The housing of a bench robot is a bent steel wrapper, open at its left and right ends. This part closes one end and lets in cooling air. Datum: y from the middle of the depth, z from the bench, mm.

- The wrapper's outline, 2 thick: (360, 15), (360, 150), (−206, 150), (−360, 46), (−360, 15). Its bends have a 4 mm outer radius.
- A rail inside has M4 threads at z 30, y −300, −90, 120 and 330.
- A frame plate stands about 25 inside, with an opening at y −150 to −20, z 45 to 92.
- A fan draws 38 m³/h through the two ends together.
- An M3 pan-head screw (head 5.6) must not fall in.
- Hands touch the edges; the deburring tumbler takes parts up to 300 long.
- 600 a year: the same part serves both ends.

A flat blank is enough here, since the wrapper's bent edge gives the joint its stiffness. The panel is laser cut from 2 mm DC01, the wrapper's own thickness, which suits welding the two together before they are coated.

It follows the wrapper's outline exactly, with 4 mm radii at the three upper corners, so the seam can be dressed flush. Four 5 mm holes take the M4 screws into the rail.

The air inlet is twelve upright slots of 44 × 4 mm at 10 mm pitch, placed in front of the frame's opening. In an upright wall, a screw with a 5.6 mm head does not drop through them. Each panel opens 2,070 mm², so the two pass 38 m³/h at about 2.5 m/s.

At 720 mm the panel is too long for the tumbler. Its outline and slots are therefore drawn with a 0.3 mm break, brushed on by hand.

The model, in FreeCAD:

```python
"""Side panel."""

import math
import FreeCAD as App
import Part
from FreeCAD import Vector

RIGHT = Vector(1, 0, 0)
PANEL_T = 2
EDGE_BREAK = 0.3  # on the cut edges of panels that are too long to be tumbled
BASE_D = 720
FOOT_H, LIP_TOP, BASE_TOP, SLOPE = 15, 46, 150, 34
KNEE_Y = -BASE_D / 2 + (BASE_TOP - LIP_TOP) / math.tan(math.radians(SLOPE))
SHELL_PROFILE = [(BASE_D / 2, FOOT_H), (BASE_D / 2, BASE_TOP), (KNEE_Y, BASE_TOP), (-BASE_D / 2, LIP_TOP), (-BASE_D / 2, FOOT_H)]
SIDE_RAIL_Y = 15
SIDE_SCREWS = [Vector(0, y, 30) for y in (-315, -105, 105, 315)]


def break_edges(panel, t, size):
    """Chamfers outline and slots on both faces of a sheet. Round holes stay square, since screw heads cover them."""
    edges = [e for e in panel.Edges if abs(abs(e.CenterOfMass.x) - t / 2) < 1e-4 and len(e.Vertexes) == 2]
    return panel.makeChamfer(size, edges)


def slot(y, z, length, width):
    """An upright slot through the panel, around (y, z)."""
    x, r, h = -PANEL_T / 2, width / 2, (length - width) / 2
    outline = Part.Wire([
        Part.LineSegment(Vector(x, y + r, z - h), Vector(x, y + r, z + h)).toShape(),
        Part.Arc(Vector(x, y + r, z + h), Vector(x, y, z + h + r), Vector(x, y - r, z + h)).toShape(),
        Part.LineSegment(Vector(x, y - r, z + h), Vector(x, y - r, z - h)).toShape(),
        Part.Arc(Vector(x, y - r, z - h), Vector(x, y, z - h - r), Vector(x, y + r, z - h)).toShape(),
    ])
    return Part.Face(outline).extrude(RIGHT * PANEL_T)


corners = [Vector(-PANEL_T / 2, y, z) for y, z in SHELL_PROFILE]
panel = Part.Face(Part.makePolygon(corners + corners[:1])).extrude(RIGHT * PANEL_T)
# all corners but the two at the foot are rounded
panel = panel.makeFillet(2 * PANEL_T, [e for e in panel.Edges if abs(e.CenterOfMass.x) < 1e-4 and e.CenterOfMass.z > FOOT_H + 1])

cuts = [slot(y, 72, 44, 4) for y in range(-140, -20, 10)]  # air inlet
cuts += [Part.makeCylinder(5 / 2, PANEL_T, p + Vector(PANEL_T / 2, SIDE_RAIL_Y, 0), -RIGHT) for p in SIDE_SCREWS]
panel = panel.cut(cuts)

result = break_edges(panel, PANEL_T, EDGE_BREAK)
Part.show(result)
```
